We need the plate that closes an opening in a rover's hull floor and carries one drive unit. A technician lowers the drive on it to change a belt.

Datum: the floor's underside, below the motor shaft, on the hull's middle plane. X runs fore and aft, Y away from the near side wall.

- Opening: X ±64, from the wall's inner face at Y −207 to Y +156. The wall's outer face is at Y −212.
- Floor nuts, M5: X ±72 at Y −188, −70, 50 and 164; also X 0 at Y 164.
- Motor bracket: its foot, 124 × 12 mm, stands at floor-underside level on Y −113, with M6 threads at X ±36 and ±54.
- The other drive's plate: alongside under the same floor, its near edge at X +80.5.

One belt can pull 2.2 kN along X, up to 70 mm above the foot. Road splash hits the plate from below, and it may hang 25 mm at most under the floor. Our tumbler takes 300 mm. Fifty a year.

The plate has to seal the opening and hold the bracket against 2.2 kN × 70 mm = 154 N m. Across the two rows of floor screws, 144 mm apart, that is about 1.1 kN a side. The bracket's foot fills 124 of the opening's 128 mm, so the load enters the plate close to the laps. I choose flat 5052 sheet of 4 mm; how far it flexes between its screws at full belt pull is to be tested.

I make it 159 × 383 mm, which laps the floor by about 16 mm and leaves room for the nine M5 screws and a bed of liquid gasket. It stops 1 mm inside the wall's outer face. Four 6.6 mm holes take the bracket's screws from below.

It is laser-cut with no bends. The laser leaves its edges square and sharp, and at 383 mm it is 83 mm too long for the tumbler. So the lower edge, which hands meet, gets a 0.5 mm chamfer all round on the router. Powder coating follows.

CAD program (CadQuery, mm):

```python
"""Belly plate. Carries the left drive, and is bedded in liquid gasket under floor and wall; turned half round it is the right one. To change a belt, that side's
axle cartridges are drawn out of their pulleys and the drive is let down on this plate.
Origin: the hull's middle, on the plate's underside. The motor shaft is at X -80, and the floor's underside at Z 4."""

import cadquery as cq

CLEAR = {3: 3.4, 4: 4.5, 5: 5.5, 6: 6.6, 8: 9}  # ISO 273 medium
HULL_Y = 212
MOTOR_X = -80
BRACKET_Y = 107
BRACKET_T = 12
BRACKET_L = 124
BRACKET_FEET = (-54, -36, 36, 54)
BELLY_WAY, BELLY_WAY_END, BELLY_LAP, BELLY_T, BELLY_ROWS = BRACKET_L + 4, 156, 16, 4, (-188, -70, 50)  # each drive comes out downward, on a plate of its own
BELLY_EDGE = 0.5  # chamfer round the lower edge, which hands meet

BRACKET_BOLTS = [(MOTOR_X + x, -BRACKET_Y - BRACKET_T / 2) for x in BRACKET_FEET]
BELLY_ROW, BELLY_END_ROW = (BELLY_WAY + BELLY_LAP) / 2, BELLY_WAY_END + BELLY_LAP / 2
BELLY_SCREWS = [*((MOTOR_X + x, y) for x in (-BELLY_ROW, BELLY_ROW) for y in (*BELLY_ROWS, BELLY_END_ROW)), (MOTOR_X, BELLY_END_ROW)]

half = BELLY_WAY / 2 + BELLY_LAP - 0.5
plate = (
    cq.Workplane("XY", origin=(MOTOR_X, 1 - HULL_Y, 0))
    .box(2 * half, BELLY_WAY_END + BELLY_LAP + HULL_Y - 1, BELLY_T, centered=(True, False, False))
    .edges("|Z")
    .fillet(5)
    .faces("<Z")
    .edges()
    .chamfer(BELLY_EDGE)
    .faces(">Z")
    .workplane(origin=(0, 0, BELLY_T))
    .pushPoints(BELLY_SCREWS)
    .hole(CLEAR[5])
    .pushPoints(BRACKET_BOLTS)
    .hole(CLEAR[6])
)

result = plate
```
